- An upright side of the frame round a service opening in a vehicle's flank.
- It stands between two level aluminium rails, 796 mm apart and 20 mm deep, flush with them inside and out.
- Measured outward from the opening's edge, a lip seal's foot is stuck on from 3.5 to 13.5 mm, and needs a flat face without steps.
- A flat cover, 2 mm thick, lies 5 mm outside that face and presses on the seal with 20 N a metre. It is screwed at its corners, 836 mm apart in height, and needs one more M5 screw here, 20 mm from the opening's edge.
- That screw's stand-off nut has a head of 10 mm.
- Driven snow and salt.
- Forty a year.

Seal and screw must sit side by side on one face. The seal's foot ends 13.5 mm from the opening and the nut's head begins at 15, so a face 30 mm wide takes both and leaves 5 mm beyond the head.

I use 30 x 20 box section in 6063-T6 with 2 mm walls. It is a stock extrusion that welds to the rails and does not rust behind the seal. The 20 mm depth keeps it flush with them, and the closed section resists twisting when the cover pulls on one edge.

The length is 796 mm, sawn square. Halfway up, a 7 mm hole goes through the outer wall only, for a closed rivet nut, as nobody can reach inside the tube. It halves the cover's free height to 418 mm, so the thin sheet stays down on the seal.

With the hole at mid-length, a stile turned end for end fits the other side of the opening. The end welds are dressed flat under the seal.

CAD program (build123d, mm):

```python
"""Coaming stile. z runs along it from one end, x points out to the cover, and y away from the opening, whose edge is at y = -15."""

from build123d import *

UP = (0, 0, 1)
BELT_Z = 540
EAVE_Z = 1400
COAMING_W = 30
COAMING_T = 20
COAMING_WALL = 2
DRIP_T = 3
COAMING_Z = (BELT_Z + 1, EAVE_Z - DRIP_T)
PANEL_SCREW_INSET = 10
RIVET_NUT_D = 7
CUT = Mode.SUBTRACT


def at(point, way=UP, across=None):
    """The place at point whose z points along way, and whose x along across."""
    return Plane(point, x_dir=across, z_dir=way).location


def rod(diameter, start, end, mode=Mode.ADD):
    """A cylinder between two points."""
    start, end = Vector(start), Vector(end)
    with Locations(at((start + end) / 2, end - start)):
        Cylinder(diameter / 2, (end - start).length, mode=mode)


def prism(sketch, plane, start, end, mode=Mode.ADD):
    """A sketch drawn out from start to end along its plane's normal."""
    extrude(plane.offset(start) * sketch, end - start, dir=plane.z_dir, mode=mode)


def rounded(width, height, radius, centre=(0, 0)):
    with BuildSketch() as sketch:
        with Locations(centre):
            RectangleRounded(width, height, radius)
    return sketch.sketch


def box_tube(width, height, wall, end, start=0):
    """A length of box section along z."""
    prism(rounded(width, height, 1.5 * wall), Plane.XY, start, end)
    prism(rounded(width - 2 * wall, height - 2 * wall, wall / 2), Plane.XY, start, end, CUT)


STILE_L = COAMING_Z[1] - COAMING_Z[0] - 2 * COAMING_W
length = STILE_L
nuts = [(STILE_L / 2, 1)]

y = COAMING_W / 2 - PANEL_SCREW_INSET
with BuildPart() as tube:
    box_tube(COAMING_T, COAMING_W, COAMING_WALL, length)
    for z, way in nuts:
        rod(RIVET_NUT_D, (0, way * y, z), (COAMING_T, way * y, z), CUT)

result = tube.part
```
